A robot figure's head and the top of its body shell are both located by this one part. Heights are from the top face of the bar that it is welded to, a square steel tube 40 x 40 x 3 mm that lies level.

- Body shell: a plate with a 30.5 mm hole, lowered over it, comes to rest from 104 to 112.
- Head: a collar with a 30.2 mm bore starts at 122. Its blind end lies at 192, and the head must be free to settle 5 mm lower before it is clamped.
- Two M6 set screws in the collar press on it at 166 and 179.
- Load: a head of about 3 kg, and 50 N sideways at 235 when someone steadies the robot by it.
- The frame is powder coated after welding.
- Yearly need: 300.

Two fits decide this part, not strength. It starts as sawn S235 tube, 32 x 3 mm, which welds straight to the bar. As drawn, such tube is neither round nor exact enough for a 30.2 mm bore, so the upper 88 mm is turned to 30 mm and masked from the coating. That leaves 0.1 mm all round in the collar and 0.25 mm in the shell's plate.

The turned seat begins at 99 mm, 5 mm below the plate. The tube ends at 187 mm, which gives the collar its 5 mm to settle, and a 1 mm chamfer leads both parts on.

After turning, 2 mm of wall remains under the set screws. The sideways pull gives 50 x 235 = 11.8 N m at the weld, only 6.5 MPa in the 32 x 3 section.

CAD program (FreeCAD, mm):

```python
"""Neck tube."""

import FreeCAD as App
import Part
from FreeCAD import Vector

MAST = 40
SHOULDER_Z = 1245
NECK_STOCK, NECK_TUBE_WALL, NECK_TUBE, NECK_SEAT = 32, 3, 30, 88  # the seat for body shell and head is turned and left free of paint
NECK_TOP = 1452


def turned(*profile):
    """A body of revolution about Z from its (radius, z) corners."""
    points = [Vector(x, 0, z) for x, z in profile]
    face = Part.Face(Part.makePolygon(points + points[:1]))
    return face.revolve(Vector(0, 0, 0), Vector(0, 0, 1), 360)


r, bore, top = NECK_TUBE / 2, NECK_STOCK / 2 - NECK_TUBE_WALL, NECK_TOP - SHOULDER_Z - MAST / 2
tube = turned((bore, 0), (NECK_STOCK / 2, 0), (NECK_STOCK / 2, top - NECK_SEAT), (r, top - NECK_SEAT), (r, top - 1), (r - 1, top), (bore, top))

result = tube
Part.show(result)
```
